- Closes the foot of a swivelling boom and locks its angle in steps of 10 degrees.
- Datum: the underside of the boom's socket, on the swivel axis, z up. The y axis is the middle of the swing.
- Socket floor: from z = 3 to 6. Its opening has grooves for a 36-tooth involute serration, module 0.6, profile shift 0.6, 20 degrees, with 0.12 mm of play. The y axis lies midway between two grooves, 5 degrees from each. Straight sides stop a 12 mm wide tongue at 25 degrees each way.
- The plug carries the boom's weight on that floor. Lifted 3.5 mm, it must turn freely.
- Boom tube: its end is at z = 7.5, bored 21.5 mm, 21 mm deep. A 4 mm cross pin lies at z = 19.5, turned 43 degrees anticlockwise from the x axis, seen from above.
- A push cap is fixed to the lower end at z = -5, centred by a 20.6 mm bore.
- Loads: 21 N m of torque and 147 N down. 500 a year.

One piece has to centre, carry, lock and stop the boom, so its diameters are turned together from 6061-T6. The teeth are hobbed and the flats milled afterwards.

In the tube, a 21.47 mm land centres the plug to within about 0.03 mm. Below it a 20.7 mm neck, 6 mm long, lets the hob run out. The toothed band is 23.5 mm across. Its top 1.5 mm stays whole and rests on the socket's floor. Below that, two flats leave the 12 mm tongue with 14 teeth. At 21 N m each carries 21,000/(10.8 x 14) = 139 N over 3 mm.

Under the teeth the tongue's ends shrink to 20.5 mm, less than the root circle. Once lifted, it turns inside the opening until its flats meet the stops.

An M5 thread in the lower end holds the cap. A 16 mm hole drilled from the top saves mass. The pin hole's angle sets the tongue to this boom's swing and makes the plug left-handed.

The part in build123d (millimetres):

```python
"""Left foot plug."""

import math
from build123d import *

BARREL_H = 36
M5 = 5
M5_DRILL = 4.2
TAP_DEPTH, DRILL_DEPTH = 10, 11.5
BUSH_L = 30
RECESS = 3
LEDGE = BARREL_H - BUSH_L
SPLAY = 28
SWIVEL = (-10, 40)
TEETH = 36
MODULE = 0.6
SHIFT = 0.6
TONGUE_T = 12  # the plug's toothed tongue stands in the socket's floor
TUBE_D = 25
SPIGOT_L = 20
SPIGOT_LEAD = 1
LAND_D, NECK_D, NECK_L = 21.47, 20.7, 6  # the plug's land centres its teeth on the boom tube; the hob runs out in the neck
HOLLOW_D, HOLLOW_L = 16, 16  # drilled into the spigot
COLLAR_T, STUB_D = 1.5, 20.5
PIN_D = 4
PIN_AT = 12
CAP_PILOT = 1
SPRING_L = 7
EDGE = 0.5  # lead-ins and broken edges
TUBE_FOOT = LEDGE + COLLAR_T
TIP_D = MODULE * (TEETH + 2 + 2 * SHIFT)
ROOT_D = TIP_D - 4.5 * MODULE
SPRING_FOOT = RECESS - SPRING_L
STUB_END = SPRING_FOOT - CAP_PILOT
STOP_SETTING = SPLAY + sum(SWIVEL) / 2


def turned(*profile):
    """A revolve about z through (diameter, z) corners."""
    with BuildPart() as piece:
        with BuildSketch(Plane.XZ):
            Polygon(*[(d / 2, z) for d, z in profile], align=None)
        revolve(axis=Axis.Z)
    return piece.part


HANGING = (Align.CENTER, Align.CENTER, Align.MAX)


def serration(play=0):
    """The plug's teeth, one of them on the x axis; with play, the grooves for them."""
    involute, pressure = lambda angle: math.tan(angle) - angle, math.radians(20)
    flank = []
    for r in (ROOT_D / 2 - 0.1, (ROOT_D + TIP_D) / 4, TIP_D / 2):
        half = (math.pi / 2 + 2 * SHIFT * math.tan(pressure)) / TEETH + involute(pressure) - involute(math.acos(MODULE * TEETH / 2 * math.cos(pressure) / r))
        flank.append((r * math.cos(half) + play, r * math.sin(half) + play))
    other = [(x, -y) for x, y in flank]
    with BuildSketch(mode=Mode.PRIVATE) as tooth:
        with BuildLine():
            ThreePointArc(*other)
            Line(other[-1], flank[-1])
            ThreePointArc(*reversed(flank))
            Line(flank[0], other[0])
        make_face()
    with BuildSketch(mode=Mode.PRIVATE) as teeth:
        Circle(ROOT_D / 2 + play)
        with PolarLocations(0, TEETH):
            add(tooth.sketch_local)
    return teeth.sketch_local


def drill_point(d):
    return d / 2 / math.tan(math.radians(70))


def tapped_hole():
    """M5, along +z."""
    return turned((0, 0), (M5, 0), (M5, TAP_DEPTH), (M5_DRILL, TAP_DEPTH), (M5_DRILL, DRILL_DEPTH), (0, DRILL_DEPTH + drill_point(M5_DRILL)))


setting = -STOP_SETTING

top = TUBE_FOOT + SPIGOT_L
with BuildPart() as plug:
    add(turned((0, STUB_END), (STUB_D - 2 * EDGE, STUB_END), (STUB_D, STUB_END + EDGE), (STUB_D, RECESS), (TIP_D - 2 * EDGE, RECESS), (TIP_D, RECESS + EDGE), (TIP_D, TUBE_FOOT),
               (NECK_D, TUBE_FOOT), (NECK_D, TUBE_FOOT + NECK_L), (LAND_D, TUBE_FOOT + NECK_L), (LAND_D, top - SPIGOT_LEAD), (LAND_D - 2 * SPIGOT_LEAD, top),
               (HOLLOW_D, top), (HOLLOW_D, top - HOLLOW_L), (0, top - HOLLOW_L - drill_point(HOLLOW_D))))
    with BuildSketch():
        Circle(TIP_D)
        add(serration(), mode=Mode.SUBTRACT)
    extrude(amount=TUBE_FOOT, mode=Mode.SUBTRACT)
    with Locations(*[(side * (TONGUE_T + TIP_D) / 2, 0, LEDGE) for side in (1, -1)]):
        Box(TIP_D, 2 * TIP_D, LEDGE - STUB_END, align=HANGING, mode=Mode.SUBTRACT)
    with Locations((0, 0, STUB_END)):
        add(tapped_hole(), mode=Mode.SUBTRACT)
    with Locations(Pos(0, 0, TUBE_FOOT + PIN_AT) * Rot(0, 0, -setting) * Rot(0, 90, 0)):
        Cylinder(PIN_D / 2, TUBE_D, mode=Mode.SUBTRACT)

result = plug.part
```
